Behind the hand-out opening of an ice cream kiosk, customers reach into a small chamber for their cup. Design its walls; floor and top are separate.

Datum: the opening's centre line on the door's outer face, at the chamber's lower edge. Depths run inward.

- Two guide strips carry it. Their rear faces lie at depth 13.5, with M5 studs at x = ±105, heights 25 and 210.
- A ring of 88 mm holding the cup rises to x = 0, depth 75. Its arm, 22 wide, enters from the left at 25° to the door, from a post at x = -118, depth 130. The arm's top reaches height 75.
- Light-curtain bars sit outside both walls, 176 mm apart. Their beams lie at depth 23, heights 9 to 229; M3 screws at depth 35, heights 25 and 210.
- A cup sensor sits outside the right wall: M3 screw at depth 75, height 34; lens at height 52.
- Room: 248 high, 200 deep.

Splashes are wiped off daily. 200 a year.

Hands and ice cream both get in here, so I want one smooth stainless sheet with no seams at the sides or back. A hat section in 1.2 mm 304 does this with four bends. Its feet land on the guides, with 5.5 mm holes for the studs.

The walls stand 176 mm apart outside, as the curtain bars ask. That leaves about 48 mm for fingers on each side of a 78 mm cup. The back lies at depth 145, some 25 mm behind the ring. The height is 237 mm.

The arm crosses the left wall at depth 116. At 25° its 22 mm take up 25 mm of wall, so the slot is 32 mm wide. It is open at the bottom and ends at height 81, 6 mm above the arm.

Slits 4 mm wide let the curtain's beams through both walls, and the sensor looks through an 8 mm hole. All openings are cut by laser in the flat sheet, so no tooling is needed.

CAD program (OpenSCAD, mm):

```openscad
// Chamber. x runs across from the opening's centre line, y up with the chamber's lower edge at 860,
// z from the door's outer face toward the customer, so depths are negative.

$fn = 96;
eps = 0.01;

// directions to drill in, as rotations of +z
LEFT = [0, -90, 0];
DOWN = [180, 0, 0];
BOTH = [-1, 1];
// clearance holes, ISO 273 medium
CLEAR_3 = 3.4;
CLEAR_5 = 5.5;
SHEET = 1.5;
DOOR_Y = -470;
HATCH_X = 441;
GUIDE_X = 105;
GUIDE_T = 12;
GUIDE_BACK = -SHEET - GUIDE_T;
CHAMBER_STUDS = [885, 1070];
CHAMBER_X = 88;
CHAMBER_BACK = -145;
CHAMBER_Z0 = 860;
CHAMBER_Z1 = 1097;
BEAM_AT = [-75, 894];  // screw of the cup sensor on the right wall; its beam, 18 higher, meets the cup below the ring
CURTAIN_Z0 = 869;
CURTAIN_Z1 = 1089;
CURTAIN_PLANE = -23;
CURTAIN_SCREWS = [for (z = CHAMBER_STUDS) [z, -35]];
FREEZER_AT = [-38, -180, 910];
SKIN = 1.2;
PISTON_Y = -30;
LIFT = 240;
ARM = 130;
SWING_Y = FREEZER_AT[1] + PISTON_Y - ARM;
HATCH_SWING = -115;
PARK_X = round(HATCH_X + ARM * sin(HATCH_SWING));
ARM_Z = 689;
ARM_T = 6;
ARM_SLOT = DOOR_Y - SWING_Y - tan(HATCH_SWING + 90) * (HATCH_X - CHAMBER_X - PARK_X);  // where the arm crosses the chamber's wall

// The space on the inner side of the hat, its corners rounded, drawn in from the sheet's outer face by inset.
module hat_space(t, foot, wall, base, crown, inset) {
    margin = 10 * t;
    offset(r = -t - inset)
        offset(r = 3 * t)
            offset(delta = -2 * t)
                union() {
                    translate([-wall, crown])
                        square([2 * wall, base - crown + margin]);
                    translate([-foot - margin, base - t])
                        square([2 * (foot + margin), t + margin]);
                }
}

// A hat section: feet at base out to foot, walls outside at wall, the crown's outer face at crown, below the feet.
// Bends have the inside radius t.
module hat(t, foot, wall, base, crown) {
    intersection() {
        difference() {
            hat_space(t, foot, wall, base, crown, 0);
            hat_space(t, foot, wall, base, crown, t);
        }
        translate([-foot, crown - 1])
            square([2 * foot, base - crown + 2]);
    }
}

module block(x0, x1, y0, y1, z0, z1) {
    translate([x0, y0, z0])
        cube([x1 - x0, y1 - y0, z1 - z0]);
}

// Holes from the points along way.
module drill(points, way, d, depth) {
    for (p = points)
        translate(p)
            rotate(way)
                translate([0, 0, -eps])
                    cylinder(d = d, h = depth + 2 * eps);
}

// A hat section that stands on both guides.
module hatch_hat(t, back, z0, z1, studs) {
    difference() {
        translate([0, z1, 0])
            rotate([90, 0, 0])
                linear_extrude(height = z1 - z0)
                    hat(t, GUIDE_X + 9, CHAMBER_X, GUIDE_BACK, back);
        drill([for (s = BOTH, z = studs) [s * GUIDE_X, z, GUIDE_BACK]], DOWN, CLEAR_5, t);
    }
}

module chamber() {
    difference() {
        hatch_hat(SKIN, CHAMBER_BACK, CHAMBER_Z0, CHAMBER_Z1, CHAMBER_STUDS);
        block(-CHAMBER_X - 1, -CHAMBER_X + 3, CHAMBER_Z0 - eps, ARM_Z + ARM_T + LIFT + 6, ARM_SLOT - 16, ARM_SLOT + 16);
        drill([[CHAMBER_X, BEAM_AT[1], BEAM_AT[0]]], LEFT, 3.4, SKIN);
        drill([[CHAMBER_X, BEAM_AT[1] + 18, BEAM_AT[0]]], LEFT, 8, SKIN);
        // the light curtain looks through both walls
        block(-CHAMBER_X - 1, CHAMBER_X + 1, CURTAIN_Z0, CURTAIN_Z1, CURTAIN_PLANE - 2, CURTAIN_PLANE + 2);
        drill([for (at = CURTAIN_SCREWS) [CHAMBER_X, at[0], at[1]]], LEFT, CLEAR_3, 2 * CHAMBER_X);
    }
}

chamber();
```
